A server drive's tray needs a lid that also passes heat from the chips into 35 °C air blown lengthwise at 3 m/s, staying below z 15.0 (x from the plug-end datum, y from the middle, z from the underside). It lies on the tray's rim at z 13.0, 69.3 mm wide from x −0.4 to −99.9 with 1.5 walls, under countersunk M2 screws at x −14.0 and −90.6, y ±30.86, where 4.6 wide columns reach the rim; the tray's plug end is open 43.2 wide at z 0.3, 43.9 at the rim, centred on y −4.8, above a plug whose top is at z 6.2, and air must leave there. Cooling pads press on it at z 11.3 (20×20 at x −30.3, y −3), z 10.3 (8×41 at x −49, y 0) and z 10.025 (two, 36×19 at x −75, y ±13.1); 500,000 are made a year.

The pads lie 1.7 to 3 below the rim, so the middle of the lid is sunk into a well that reaches them. It steps up over a short ramp between the 8×41 pad and the 20×20 one, and two low pedestals meet the remaining pads.

The well's depth is used for cooling. Fifteen grooves at 3.0 pitch run with the air, open at both ends, 2.2 to 3.2 deep over a 1.3 base. Die-cast A380 aluminium conducts the heat and forms the fins directly; the groove flanks lean 5° for release.

The plate is 1.8 thick, which puts the top at z 14.8 and lets the screw heads sit flush. A skirt 1.5 deep, 0.25 clear of the tray's walls, locates the lid and laps the seam. It is interrupted at the columns.

At the plug end a lip comes down to z 6.5, 0.3 above the plug. Its five air vents are open at the bottom, so the mould needs no slide for them.

The part in FreeCAD (millimetres):

```python
"""Cover. Finned lid"""

import math
import FreeCAD as App
import Part
from FreeCAD import Vector

WIDTH, HEIGHT = 69.85, 14.8
MOUNT_X = (-14.0, -90.6)
MOUNT_Y = 30.86
MOUNTS = [(x, side * MOUNT_Y) for x in MOUNT_X for side in (1, -1)]
SHELL_END, SHELL_L, SHELL_W, RIM_Z = -0.4, 99.5, 69.3, 13.0
SHELL_X = SHELL_END - SHELL_L / 2
DRAFT, CORNER_R, EDGE_R = 1.5, 3.3, 0.7
PAD_RISE = 0.3
NOTCH_GAP, NOTCH_R = 0.25, 0.5
WALL = 1.5
ROOM_R = 2.3
ROOT_R = 0.8
BOSS_DRAFT = 5
PEDESTAL_DRAFT = 15
COLUMN_W = 4.6  # the mounting bosses rise to the rim and take the case screws
STOCK = 0.3
CAST_RIM_Z = RIM_Z + STOCK
COVER_INSET, COVER_GAP, COVER_DRAFT = 0.2, 0.25, 5
SKIRT_T, SKIRT_H, LIP_Z = 1.2, 1.5, 6.5
VENT_W, VENT_H, VENT_PITCH, VENTS = 3.5, 3.5, 5.5, 5
WELL_W, WELL_BASE, RAMP_X = 46.6, 1.3, (-44.5, -40.5)
GROOVE_R, GROOVE_PITCH, GROOVES = 0.75, 3.0, 15
SCREW_CLEAR_D = 2.4
CASE_HEAD_D = 4.48
SCREW_SUNK = 0.05
PLUG_X = -4.6
PLUG_Y = -4.8
PLUG_W = 42.73
PLUG_BACK = 2.2
BOARD_Z = 6.0
BOARD_T = 1.6
BOARD_TOP = BOARD_Z + BOARD_T
CONTROLLER = (23.0, 23.0, 2.2)
DRAM = (9.0, 13.0, 1.2)
FLASH, FLASH_PITCH = (18.0, 12.0, 1.3), (20.6, 13.1)
BANKS = [(-75.0, side * FLASH_PITCH[1]) for side in (1, -1)]  # four packages a bank, on each face
CONTROLLER_PAD, DRAM_PAD, FLASH_PAD = (20.0, 20.0, 2.0), (8.0, 41.0, 2.0), (36.0, 19.0, 1.5)
SQUEEZED, THERMAL_PAD_R = 0.75, 1.5
CONTROLLER_FACE = BOARD_TOP + CONTROLLER[2] + SQUEEZED * CONTROLLER_PAD[2]
DRAM_FACE = BOARD_TOP + DRAM[2] + SQUEEZED * DRAM_PAD[2]
UPPER_FLASH_FACE = BOARD_TOP + FLASH[2] + SQUEEZED * FLASH_PAD[2]


def prism(points, direction):
    return Part.Face(Part.makePolygon(points + points[:1])).extrude(direction)


def tapered_block(centre, length, width, radius, rise, taper):
    """A rounded rectangle carried up or down from centre by rise, narrowing by taper degrees."""
    end_r = radius - abs(rise) * math.tan(math.radians(taper))
    low_r, high_r = (radius, end_r) if rise > 0 else (end_r, radius)
    h = abs(rise)
    x, y = length / 2 - radius, width / 2 - radius
    along = prism(
        [
            Vector(-x, -y - low_r, 0),
            Vector(-x, y + low_r, 0),
            Vector(-x, y + high_r, h),
            Vector(-x, -y - high_r, h),
        ],
        Vector(2 * x, 0, 0),
    )
    across = prism(
        [
            Vector(-x - low_r, -y, 0),
            Vector(x + low_r, -y, 0),
            Vector(x + high_r, -y, h),
            Vector(-x - high_r, -y, h),
        ],
        Vector(0, 2 * y, 0),
    )
    corner = Part.makeCone(low_r, high_r, h, Vector(0, 0, 0), Vector(0, 0, 1), 90)
    corners = [
        corner.rotated(Vector(0, 0, 0), Vector(0, 0, 1), angle).translated(Vector(cx, cy, 0))
        for angle, cx, cy in ((0, x, y), (90, -x, y), (180, -x, -y), (270, x, -y))
    ]
    block = along.multiFuse([across] + corners).removeSplitter()
    return block.translated(centre + Vector(0, 0, min(rise, 0)))


def row(solid, pitch, count):
    """Copies of a solid, spaced along y about its own place."""
    return [solid.translated(Vector(0, (i - (count - 1) / 2) * pitch, 0)) for i in range(count)]


def case_block(inset, rise, taper, radius=None):
    """The shell's outside at the rim, moved in by inset and carried up or down by rise."""
    return tapered_block(
        Vector(SHELL_X, 0, RIM_Z),
        SHELL_L - 2 * inset,
        SHELL_W - 2 * inset,
        radius or CORNER_R - inset,
        rise,
        taper,
    )


def pedestal(place, pad, face, root):
    """A block that carries a thermal pad at height face and widens toward root."""
    return tapered_block(Vector(*place, face), pad[0], pad[1], THERMAL_PAD_R, root - face, -PEDESTAL_DRAFT)


def plug_notch(gap=NOTCH_GAP):
    """The opening for the plug, through the floor and up the end wall."""
    return tapered_block(
        Vector(0, PLUG_Y, PAD_RISE),
        2 * (PLUG_BACK - PLUG_X + gap),
        PLUG_W + 2 * gap,
        NOTCH_R,
        CAST_RIM_Z - PAD_RISE,
        -DRAFT,
    )


def cover_lip():
    """Closes the end wall above the plug, and has the air outlets."""
    room = case_block(WALL + COVER_GAP + ROOT_R, LIP_Z - RIM_Z, -BOSS_DRAFT, ROOM_R)
    vent_top = LIP_Z + VENT_H
    top_w = VENT_W - 2 * VENT_H * math.tan(math.radians(BOSS_DRAFT))
    vent = prism(
        [
            Vector(PLUG_X, PLUG_Y - VENT_W / 2, LIP_Z),
            Vector(PLUG_X, PLUG_Y + VENT_W / 2, LIP_Z),
            Vector(PLUG_X, PLUG_Y + top_w / 2, vent_top),
            Vector(PLUG_X, PLUG_Y - top_w / 2, vent_top),
        ],
        Vector(-PLUG_X, 0, 0),
    )
    vent_edges = [e for e in vent.Edges if e.CenterOfMass.z > vent_top - 0.01 and e.BoundBox.XLength > 1]
    vent = vent.makeFillet(ROOT_R, vent_edges)
    return (
        case_block(COVER_INSET, LIP_Z - RIM_Z, DRAFT)
        .cut(room)
        .common(plug_notch(NOTCH_GAP - COVER_GAP))
        .cut(row(vent, VENT_PITCH, VENTS))
    )


def along_well(section):
    """A section carried from end to end on the well's underside, which rises from the DRAM's pad to the controller's."""
    stations = zip((SHELL_END - SHELL_L, *RAMP_X, SHELL_END), (DRAM_FACE, DRAM_FACE, CONTROLLER_FACE, CONTROLLER_FACE))
    return Part.makeLoft([section.translated(Vector(x, 0, z)) for x, z in stations], True, True)


def cover_blank():
    """The cover without its grooves."""
    inner = WALL + COVER_GAP
    rise = HEIGHT - DRAM_FACE
    base_w = WELL_W - 2 * rise * math.tan(math.radians(COVER_DRAFT))
    section = Part.makePolygon(
        [
            Vector(0, -base_w / 2, 0),
            Vector(0, base_w / 2, 0),
            Vector(0, WELL_W / 2, rise),
            Vector(0, -WELL_W / 2, rise),
            Vector(0, -base_w / 2, 0),
        ]
    )
    well = case_block(inner, DRAM_FACE - RIM_Z, COVER_DRAFT, ROOM_R - COVER_GAP).common(along_well(section))

    # A skirt locates it in the shell and laps the seam between the columns
    skirt = case_block(inner, -SKIRT_H, COVER_DRAFT, ROOM_R - COVER_GAP).cut(
        case_block(inner + SKIRT_T, -SKIRT_H, -COVER_DRAFT, ROOT_R)
    )
    gap_top = COLUMN_W / 2 + ROOT_R + COVER_GAP
    gap_base = gap_top + SKIRT_H * math.tan(math.radians(COVER_DRAFT))
    for x in MOUNT_X:
        gap = prism(
            [
                Vector(x - gap_base, -WIDTH / 2, RIM_Z - SKIRT_H),
                Vector(x + gap_base, -WIDTH / 2, RIM_Z - SKIRT_H),
                Vector(x + gap_top, -WIDTH / 2, RIM_Z),
                Vector(x - gap_top, -WIDTH / 2, RIM_Z),
            ],
            Vector(0, WIDTH, 0),
        )
        skirt = skirt.cut(gap)

    blank = case_block(COVER_INSET, HEIGHT - RIM_Z, COVER_DRAFT)
    blank = blank.makeFillet(EDGE_R, [e for e in blank.Edges if e.CenterOfMass.z > HEIGHT - 0.01])
    blank = blank.fuse(well)
    well_roots = [
        e
        for e in blank.Edges
        if abs(e.CenterOfMass.z - RIM_Z) < 0.1
        and abs(e.CenterOfMass.y) < WELL_W / 2
        and e.BoundBox.YLength < 0.01
        and e.BoundBox.ZLength < 0.01
    ]
    blank = blank.makeFillet(ROOT_R, well_roots).fuse(skirt)
    for bank in BANKS:
        blank = blank.fuse(pedestal(bank, FLASH_PAD, UPPER_FLASH_FACE, DRAM_FACE))
    return blank.fuse(cover_lip()).removeSplitter()


def cover_casting():
    """The grooves between the fins are open at both ends, where the fins stand on the rim."""
    lean = math.radians(COVER_DRAFT)
    flank = HEIGHT - DRAM_FACE
    root_y = GROOVE_R * math.cos(lean)
    root_z = WELL_BASE + GROOVE_R - GROOVE_R * math.sin(lean)
    top_y = root_y + flank * math.sin(lean)
    top_z = root_z + flank * math.cos(lean)
    top_left, root_left = Vector(0, -top_y, top_z), Vector(0, -root_y, root_z)
    root_right, top_right = Vector(0, root_y, root_z), Vector(0, top_y, top_z)
    section = Part.Wire(
        [
            Part.LineSegment(top_left, root_left).toShape(),
            Part.Arc(root_left, Vector(0, 0, WELL_BASE), root_right).toShape(),
            Part.LineSegment(root_right, top_right).toShape(),
            Part.LineSegment(top_right, top_left).toShape(),
        ]
    )
    return cover_blank().cut(row(along_well(section), GROOVE_PITCH, GROOVES))


result = cover_casting()
head_r = CASE_HEAD_D / 2 + SCREW_SUNK
for x, y in MOUNTS:
    result = result.cut(Part.makeCylinder(SCREW_CLEAR_D / 2, HEIGHT - RIM_Z, Vector(x, y, RIM_Z)))
    result = result.cut(Part.makeCone(0, head_r, head_r, Vector(x, y, HEIGHT - head_r)))

Part.show(result)
```
